Two of these, back to back, form the body of a mecanum wheel 75 mm in diameter. The origin is the wheel's centre, z along the axle. Eight rollers, 16.6 mm thick and 37.6 mm long over their end faces, lie on a radius of 29.2 mm, with axes at 45° to the axle in a right-hand helix; each needs 0.3 mm of play at each end. Each roller's pin is 2.95 mm thick at one end and 2.2 mm at the other. The plates centre on a hub spigot of 9.96 mm and are held by four M2.5 screws on a 21 mm circle. A hub flange of 26 mm and a bearing housing of 20.5 mm reach in from one side, the housing to 6 mm from the middle. The wheel carries up to 70 N and 0.9 N m. A year's rovers take 2,000 plates.

Every roller end needs a lug square to its slanted axis. Pressed from sheet, all eight lugs of a plate come out of one tool set, which 2,000 plates a year justify. DC01 forms well. At 1.2 mm thick, 70 N on the 2.2 mm end of a pin gives only 27 MPa; the bending of the arms is to be tested.

The middle is a dish 9.8 mm deep with a floor of about 15 mm radius. It stiffens the plate and takes in the hub's flange and the bearing housing. From its rim eight peaked arms rise to lugs 19.1 mm from each roller's middle, which gives the 0.3 mm of play.

Lug holes alternate between 3.1 and 2.3 mm. The second plate is the same piece, turned over and moved on by one arm, so each large hole faces a small one and the pins go in from alternate sides. The screw holes are set 22.5° from the radii through the rollers' middles, so they still line up after that turn. They carry 0.9/0.0105/4 = 21 N each.

CAD program (build123d, mm):

```python
"""Right wheel plate."""

import functools
import math
from build123d import *

WHEEL_R = 37.5
ROLLERS, ROLLER_ANGLE, ROLLER_PITCH_R = 8, 45, 29.2
CORE_L = 36
BUSH_PROUD = 0.8
END_PLAY = 0.3  # at each end of a roller
LUG_AT = CORE_L / 2 + BUSH_PROUD + END_PLAY
LUG_HOLES = (3.1, 2.3)  # for shank and tenon in turn: the pins go in from each side in turn, so both plates of a wheel are alike
PLATE_T, PLATE_BLANK = 1.2, 100
DISH_R, DISH_H, DISH_DRAFT, DISH_BEND = 15.2, 9.8, 15, 2.4
ARM_ROOT, ARM_RISE, ARM_TIP, ARM_BEND, ARM_BACK, LUG_R = 21, 55, (24.9, 8.8), 1.5, 65, 3.2
SPIGOT_D = 10
WHEEL_PCD = 21
WHEEL_HOLE = 2.9
WHEEL_HOLE_TURN = 180 / ROLLERS
UP = (Align.CENTER, Align.CENTER, Align.MIN)
X = Vector(1, 0, 0)
Z = Vector(0, 0, 1)


def polar(r, angle, z=0):
    return Vector(r * math.cos(math.radians(angle)), r * math.sin(math.radians(angle)), z)


def facing(at, way, x=None):
    """A place whose z points along way."""
    return Plane(at, x_dir=x, z_dir=way).location


def folded(face, t, r=None):
    """Section of folded sheet: one face runs through the points, the metal lies to its left, bends have the inside radius r."""
    r, points = r or t, [Vector(p) for p in face]
    ways = [(b - a).normalized() for a, b in zip(points, points[1:])]
    lefts = [Z.cross(w) for w in ways]
    back = [p + (a + b) * (t / (1 + a.dot(b))) for p, a, b in zip(points, lefts[:1] + lefts, lefts + lefts[-1:])]
    with BuildSketch() as section:
        Polygon(*points, *back[::-1], align=None)
        for a, b, corners in zip(ways, ways[1:], zip(points[1:], back[1:])):
            for corner, radius in zip(corners, (r + t, r) if a.cross(b).Z > 0 else (r, r + t)):
                fillet(section.vertices().sort_by_distance(corner)[0], radius)
    return section.sketch


def roller_axis(hand):
    return Vector(0, hand * math.sin(math.radians(ROLLER_ANGLE)), math.cos(math.radians(ROLLER_ANGLE)))


def dish_section(rim):
    top = DISH_H + PLATE_T
    return folded([(rim, top), (DISH_R + DISH_H * math.tan(math.radians(DISH_DRAFT)), top), (DISH_R, PLATE_T), (0, PLATE_T)], PLATE_T, DISH_BEND)


@functools.cache
def peak(hand, lift):
    """What lies under one pressed arm: its root rises from the rim, its lug stands square to the roller. lift: 0 under the sheet, PLATE_T over it."""
    step = 360 / ROLLERS
    root = polar(-math.sin(math.radians(ARM_RISE)), hand * step / 2, math.cos(math.radians(ARM_RISE)))
    back = polar(math.sin(math.radians(ARM_BACK)), -hand * step, math.cos(math.radians(ARM_BACK)))
    corner, lug = Vector(ARM_ROOT / math.cos(math.radians(step / 2)), 0, DISH_H), roller_axis(hand)
    with BuildPart() as solid:
        with Locations((0, 0, DISH_H - 0.5)):
            Box(3 * PLATE_BLANK, 3 * PLATE_BLANK, WHEEL_R, align=UP)
        for at, way in ((corner, root), (corner, back), (lug * LUG_AT, lug)):
            split(bisect_by=Plane(at + way * lift, z_dir=way), keep=Keep.BOTTOM)
        fillet(solid.edges().filter_by(Axis((0, 0, 0), root.cross(lug))), ARM_BEND + lift)
        if lift:
            split(bisect_by=Plane.XY.offset(DISH_H + 0.3), keep=Keep.TOP)
    return solid.part


def plate_outline(hand):
    step = 360 / ROLLERS
    notch = ARM_ROOT / math.cos(math.radians(step / 2)) + 0.5
    with BuildSketch() as arm:
        with Locations((ROLLER_PITCH_R, (roller_axis(hand) * (LUG_AT + PLATE_T / 2)).Y)):
            Ellipse(LUG_R, LUG_R * math.cos(math.radians(ROLLER_ANGLE)))
        with Locations((ARM_TIP[0] - 1, hand * ARM_TIP[1]), polar(notch - 1, hand * step)):
            Circle(1)
        make_hull()
        Polygon(*[(0, 0), (notch, 0), (ARM_TIP[0], hand * ARM_TIP[1]), polar(notch, hand * step)][::hand], align=None)
    with BuildSketch() as star:
        with PolarLocations(0, ROLLERS):
            add(arm.sketch)
    return star.sketch


hand = 1

with BuildPart() as plate:
    with BuildSketch(Plane.XZ):
        add(dish_section(PLATE_BLANK / 2))
    revolve(axis=Axis.Z)
    with PolarLocations(0, ROLLERS):
        add(peak(hand, PLATE_T))
        add(peak(hand, 0), mode=Mode.SUBTRACT)
    extrude(plate_outline(hand), amount=WHEEL_R, both=True, mode=Mode.INTERSECT)
    for k in range(ROLLERS):
        with Locations(Rot(0, 0, k * 360 / ROLLERS) * facing(X * ROLLER_PITCH_R + roller_axis(hand) * LUG_AT, roller_axis(hand))):
            Cylinder(LUG_HOLES[k % 2] / 2, 4 * PLATE_T, mode=Mode.SUBTRACT)
    Hole(SPIGOT_D / 2 + 0.05, 2 * PLATE_T)
    with PolarLocations(WHEEL_PCD / 2, 4, WHEEL_HOLE_TURN):
        Hole(WHEEL_HOLE / 2, 2 * PLATE_T)

result = plate.part
```
